On a driverless truck the navigation lidar and a warning lamp sit on a sheet-metal head above the body. This part carries that head and hides its cables.

- Datum: the top of a foot plate, which has a cable opening of 72 x 56 mm.
- The foot plate is 170 mm wide and is screwed to the middle of the body's top plate: 10 mm steel, 144 mm from front to rear, welded to the side frames only at its ends, 730 mm apart.
- The underside of the head's top is 574 mm above it. The head closes the part's upper end and is welded on.
- A cable duct and the camera's brackets are welded to the front.
- The notch in the body's cover is 104 mm wide.
- Three cables of 4 to 6 mm enter from the head at the front, 527 mm up, through a grommet for a 25 mm hole in a 3 mm wall.
- Someone may shove the top with 300 N. The lidar should then tilt by less than 0.05°.
- 300 a year.

The part must be stiff, hollow and flat-sided for welding: a piece of rectangular tube. I saw it to 574 mm from 100 x 80 x 3 mm S235.

The width of 100 mm leaves 2 mm a side in the cover's notch, and the inside of 94 x 74 mm covers the whole foot opening.

Stiffness decides, not strength. About its weaker axis the tube has 1.06 million mm⁴. A shove of 300 N at the top gives 300 x 574 = 172 N m, only 7 MPa at the foot. The tube's own bending tilts the top by 300 x 574²/(2 x 205,000 x 1.06 million) = 0.0002 rad, or 0.013°, a quarter of the limit.

The lidar still misses the limit, because the body's top plate twists under the foot. Its torsion constant is 144 x 10³/3 = 48,000 mm⁴, and a shove from the front or rear puts 86 N m into the 280 mm of plate on each side of the foot. That gives 86,000 x 280/(79,000 x 48,000) = 0.006 rad, or about 0.36°, seven times the limit. A stiffer tube can't mend this. Before the truck is made, the top plate must become a closed box of at least 1 million mm⁴ from side frame to side frame. It then twists by 0.017°, and the lidar tilts by about 0.03°.

The 3 mm wall is what the grommet fits, and it welds without burning through. The only machining is one 25 mm hole in the front wall, 47 mm below the top, where the bending is slight.

CAD program (FreeCAD, mm):

```python
"""Mast."""

import FreeCAD as App
import Part
from FreeCAD import Vector

MAST_W = 100
MAST_D = 80
MAST_WALL = 3
MAST_FOOT_T = 8
HEAD_TOP = 1800
HEAD_T = 3
MAST_PORT_Z, MAST_PORT_D = 1750, 25
TOP_Z = 1205
TOP_T = 10
TOWER_TOP = TOP_Z + TOP_T


def rounded_box(width, depth, radius, length):
    box = Part.makeBox(width, depth, length, Vector(-width / 2, -depth / 2, 0))
    corners = [e for e in box.Edges if e.BoundBox.ZLength > length / 2]
    return box.makeFillet(radius, corners)


def box_tube(width, depth, wall, length):
    outer = rounded_box(width, depth, 2 * wall, length)
    inner = rounded_box(width - 2 * wall, depth - 2 * wall, wall, length)
    return outer.cut(inner)


MAST_Z = TOWER_TOP + MAST_FOOT_T

mast = box_tube(MAST_W, MAST_D, MAST_WALL, HEAD_TOP - HEAD_T - MAST_Z)
port = Part.makeCylinder(
    MAST_PORT_D / 2,
    4 * MAST_WALL,
    Vector(0, -MAST_D / 2 - 2 * MAST_WALL, MAST_PORT_Z - MAST_Z),
    Vector(0, 1, 0),
)  # for the head's cables
mast = mast.cut(port)

result = mast
Part.show(result)
```
